- Covers the screw in the hub of a valve lever, so that no dirt collects there and gloves don't catch. 3,000 a year.
- The lever is polypropylene. Its hub has a flat face about 15 mm across, with a round socket in the middle: 12 mm across and 3.5 deep. From 1.4 to 3 mm down, the socket has a groove that widens to 12.4 at 2 mm.
- The screw's head stands in the socket: 5.5 mm across, its top 1.1 mm below the hub's face.
- Pushed in by thumb at assembly; it must not drop out or rattle, and should come off for service.
- No load except fingers. Wiped with mild detergent, 5 to 40 °C.

Only the fit matters here, so the cap is a shallow button with a springy skirt, moulded in polypropylene like the lever it sits in.

The skirt is 3 long and 0.06 larger than the 12 mm socket, which stops any rattle. Near its end a bead 0.22 high springs into the groove and holds the cap. The skirt's wall is only about 1 thick, so it gives as the bead passes. The inside is hollow, nearly 10 across, and clears the screw's head all round.

The rim is 13 across: it hides the socket's edge and stays on the hub's flat. Its edge stands upright for 0.9, and the crown rises another 0.9 in a smooth arc. The rim lies flat on the hub, with no gap to catch a glove.

The bead is shallow enough to strip, at 3.5% of its diameter, but only once the hollow is empty, since the skirt must give inward. A plain two-plate mould would lock it. So the mould parts under the rim, and must draw the core out of the hollow before it pushes the cap out.

The part in OpenSCAD (millimetres):

```openscad
// Lever cap.

$fn = 96;

CAP_D = 13;
CAP_RISE = 1.8;
CAP_SEAT_D = 12;
CAP_PLUG_L = 3;
CAP_BEAD = 0.22;
CAP_PRESS = 0.06;
// [x, diameter]
CAP_SKIRT = [
    [0, CAP_SEAT_D],
    [1.6 - CAP_PLUG_L, CAP_SEAT_D],
    [1 - CAP_PLUG_L, CAP_SEAT_D + 2 * CAP_BEAD],
    [-CAP_PLUG_L, CAP_SEAT_D - 0.1]
];

// The crown is a spherical cap that starts at the rim
rim_x = 0.9;
rim_r = CAP_D / 2 - 0.03;
crown_h = CAP_RISE - rim_x;
crown_r = (rim_r * rim_r + crown_h * crown_h) / (2 * crown_h);
crown_a = asin(rim_r / crown_r);
crown_steps = 24;

// Half section as [radius, x]
module cap_profile() {
    polygon(concat(
        [
            [0, 0.3],
            [CAP_SEAT_D / 2 - 1.1, 0.3],
            [CAP_SEAT_D / 2 - 1, -CAP_PLUG_L]
        ],
        [for (i = [len(CAP_SKIRT) - 1 : -1 : 0])
            [(CAP_SKIRT[i][1] + CAP_PRESS) / 2, CAP_SKIRT[i][0]]],
        [[CAP_D / 2, 0]],
        [for (i = [0 : crown_steps])
            let (a = crown_a * (1 - i / crown_steps))
            [crown_r * sin(a), CAP_RISE - crown_r * (1 - cos(a))]]
    ));
}

module cap() {
    rotate([0, 90, 0])
        rotate_extrude()
            cap_profile();
}

cap();
```
